Two arms and a cross beam form the lifting frame of a robot's working head, and a deck on top has to tie them together. The beam's axis and the machine's centreline are the datum. The beam is 50 mm wide, and the arms are 40 mm square tubes that run forward from it at 230 mm each side, all with level tops and rounded edges. A lift cylinder is pinned between two upright lugs that stand on the deck from 15 mm ahead of the axis to 19 mm behind it, beside the centreline. It pulls forward and upward with up to 4 kN. A tilt sensor, 44 × 70 mm, sits 49 mm ahead and 130 mm to one side, with M4 screws 60 mm apart across the machine. Concrete splashes it. The yearly number is 120.

A flat plate does all three jobs: it braces the corners between arms and beam, carries the lugs and holds the sensor. It is laser-cut from 4 mm S235 and welded down, 490 mm wide and 94 mm deep.

The lugs' feet lie wholly over the beam, so the 4 kN goes through the plate into the tube below instead of bending a free sheet. The deck extends 73 mm ahead of the beam's axis, which is just enough to support the whole sensor. The sensor lies over the open space between arm and centreline, so its two M4 threads go right through the plate with nothing below them.

At the sides the plate stops 5 mm inside the arms' outer faces, and at the rear 4 mm inside the beam's. That leaves a ledge for the weld. The corners are rounded to 5 mm, and the cut edges are broken because hands reach here.

CAD program (CadQuery, mm):

```python
"""Head deck. x runs rearward, with the beam's axis at x = POST_U; y = 0 is the machine's centreline, and the plate's underside is z = 0."""

import cadquery as cq

GYRO_BOX = (44, 70, 22)
EAR = 10
LIFT_ARM_Y = 230
LIFT_ARM = 40
POST_U = 335
CROSS_W = 50
DECK_U0 = 262
DECK_T = 4
LEVEL_AT = (286, 130)
BOTH = (-1, 1)


def ears_of(box, centre=(0, 0)):
    return [(centre[0], centre[1] + s * (box[1] - EAR) / 2) for s in BOTH]


rear, y = POST_U + CROSS_W / 2 - 4, LIFT_ARM_Y + LIFT_ARM / 2 - 5
piece = (
    cq.Workplane("XY", origin=(DECK_U0, 0, 0))
    .box(rear - DECK_U0, 2 * y, DECK_T, centered=(False, True, False))
    .edges("|Z")
    .fillet(5)
)
holes = cq.Workplane("XY").pushPoints(ears_of(GYRO_BOX, LEVEL_AT)).circle(4 / 2).extrude(DECK_T)

result = piece.cut(holes)
```
